The front wall of a mower's electrics box has a field of 55 vent holes, 4 mm each, 184 mm wide and 64 mm high. A circuit board hangs 20 mm behind the wall's inner face, right across the vents, and spray must not reach it; it is 220 mm wide and 90 mm high, and centred on them; the box floor has drains. Air still has to pass freely. The board stands on hexagonal posts, 5.5 mm across flats, at 35 and 105 mm to each side of the vents' centre, in rows 40 mm above and below it. Whatever you put between wall and board has to fit among those posts. One goes in each box, 400 a year.

Water that comes through the holes should hit a plate and run down, so the hood is a shallow cap, closed at the top, back and sides, and open below. The opening is about 191 × 5.5 mm, or 1,050 mm². The vents together have 690 mm², so the hood doesn't throttle them.

The posts set its outline. At 194 mm wide it passes inside the outer posts, and it reaches from 36 mm below the vents' centre to 35.5 mm above, between the two rows. It still covers every hole. Its depth is 7 mm, which leaves 13 mm to the board.

The hood is this shallow because its back can't reach far down. It ends 4 mm below the lowest holes, and the board 13 mm, so in a hood 13 mm deep, spray that slants down by more than about 19° would pass under the edge and wet the board's lowest 6 mm. A longer back would need notches for the inner posts, and these would let spray through. A depth of 7 mm puts the back's inner face 5.5 mm from the wall. Spray from the lowest holes toward the board's lower edge has then dropped only 13 × 5.5 / 20 = 3.6 mm when it meets the back, which reaches 4 mm down and stops it.

It is cut by laser from 1.52 mm DC01, the kind of sheet that welds easily to a thin wall, and folded from one blank. The upper corners are relieved by 3.5 mm so that the folds of top and sides don't collide. Folding alone leaves each of them open, with a slot almost 3 mm wide along the hood's depth and a 3.5 mm notch in its back, where slanting spray from the corner holes could get through to the board. Both corners are therefore filled with seam sealant over the hood's full depth, after painting and before the board goes in.

The model, in CadQuery:

```python
"""Vent hood. Covers the vents from inside and is open below, so that spray runs down to the drains and not onto the board.

The vents' centre is at x = 0, z = 396, with z up; y runs into the box, and the wall's inner face is at y = BOX_WALL.
"""

import cadquery as cq

THIN = 1.52
WALL_REAR = 366
BOX_FRONT = WALL_REAR
BOX_WALL = BOX_FRONT + THIN
HOOD_W, HOOD_DEPTH, HOOD_BOTTOM, HOOD_TOP = 194, 7, 360, 431.5  # shallow, so that no spray passes under its back onto the board


def block(width, depth, height, bends, r):
    """A block that stands on the hood's bottom, against the wall, with the chosen edges rounded."""
    return (
        cq.Workplane("XY", origin=(0, BOX_WALL, HOOD_BOTTOM))
        .box(width, depth, height, centered=(True, False, False))
        .edges(bends)
        .fillet(r)
    )


gap = 2 * THIN + 0.5  # the gap at each upper corner is filled with seam sealant

# Back and sides, bent with inside radius THIN
side_height = HOOD_TOP - gap - HOOD_BOTTOM
sides = block(HOOD_W, HOOD_DEPTH, side_height, "|Z and >Y", 2 * THIN).cut(
    block(HOOD_W - 2 * THIN, HOOD_DEPTH - THIN, side_height, "|Z and >Y", THIN)
)

# Back and top
top_width, top_height = HOOD_W - 2 * gap, HOOD_TOP - HOOD_BOTTOM
top = block(top_width, HOOD_DEPTH, top_height, "|X and >Y and >Z", 2 * THIN).cut(
    block(top_width, HOOD_DEPTH - THIN, top_height - THIN, "|X and >Y and >Z", THIN)
)

result = sides.union(top)
```
